Two receiver aerials on a drone must point down and outward at 45°, square to each other, held in nylon tubes 3 mm across and 60 mm long with a 2 mm bore for the coaxial lead. Taking the hub centre and the underside of its 3 mm lower plate as datum, the plate ends 122.5 mm behind the centre, the aerial axes start 128 mm behind it and 17 mm to each side, and two M3 screws that hold the hub together pass up through the plate at 114 mm behind and 26 mm to each side. A 9 mm radio whip hangs at 136 mm on the centre line and needs clear air; 300 a year, outdoors and dry.

The screws already hold the hub together, so a flat bar 10 mm wide and 3 mm thick goes under the plate on the same two. Two short prongs carry the aerials out behind the plate's edge, and the whip hangs between them with 9 mm free on each side.

Each prong ends in a 7 mm boss at 45°. Its tilted top rises about 2.5 mm above the plate's underside, which only works because it stands 2 mm behind the plate's edge.

The boss is 15 mm long. A 3.2 mm bore takes 10 mm of the tube for glue and stops on a shoulder. From there a 2 mm hole leads the coaxial lead through, in line with the tube's own bore.

Two stepped holes at opposed angles would need two slides in a mould. Printed from PA12 powder they cost nothing extra, and nylon does not screen the aerials.

The model, in build123d:

```python
"""Aerial holder."""

from functools import cache
from build123d import *

LOW = (Align.CENTER, Align.CENTER, Align.MIN)
SIDES = (1, -1)
M3_CLEAR = 3.2
STANDOFFS = [(sx * x, sy * y) for x, y in ((26, 114), (80, 42)) for sx in SIDES for sy in SIDES]
AERIAL_X = 17
AERIAL_Y = 128
AERIAL_LEAN = 45
AERIAL_D = 3
AERIAL_BORE = 2
HOLDER_T, HOLDER_W, HOLDER_BOSS_D, HOLDER_BOSS_L, HOLDER_SEAT = 3, 10, 7, 15, 5
HOLDER_SCREWS = [p for p in STANDOFFS[:4] if p[1] > 0]


def aerial_frame(side):
    """z runs down and outward along an aerial; the two stand square to each other."""
    return Pos(side * AERIAL_X, AERIAL_Y, 0) * Rot(0, side * (180 - AERIAL_LEAN), 0)


@cache
def make_aerial_holder():
    """It lies under the lower plate, on the screws of the rear standoffs."""
    x, y = HOLDER_SCREWS[0]
    with BuildPart() as holder:
        with BuildSketch():
            with Locations((0, y)):
                SlotOverall(2 * x + HOLDER_W, HOLDER_W)
            with Locations([(s * (AERIAL_X + 1.5), (y + AERIAL_Y + 4) / 2) for s in SIDES]):
                RectangleRounded(HOLDER_W, AERIAL_Y + 4 - y, 2)
            with Locations(HOLDER_SCREWS):
                Circle(M3_CLEAR / 2 + 0.1, mode=Mode.SUBTRACT)
        extrude(amount=-HOLDER_T)
        with Locations([aerial_frame(s) for s in SIDES]):
            Cylinder(HOLDER_BOSS_D / 2, HOLDER_BOSS_L, align=LOW)
            Cylinder(AERIAL_BORE / 2, 2 * HOLDER_BOSS_L, mode=Mode.SUBTRACT)
            with Locations((0, 0, HOLDER_SEAT)):
                Cylinder(AERIAL_D / 2 + 0.1, HOLDER_BOSS_L, align=LOW, mode=Mode.SUBTRACT)
    return holder.part


result = make_aerial_holder()
```
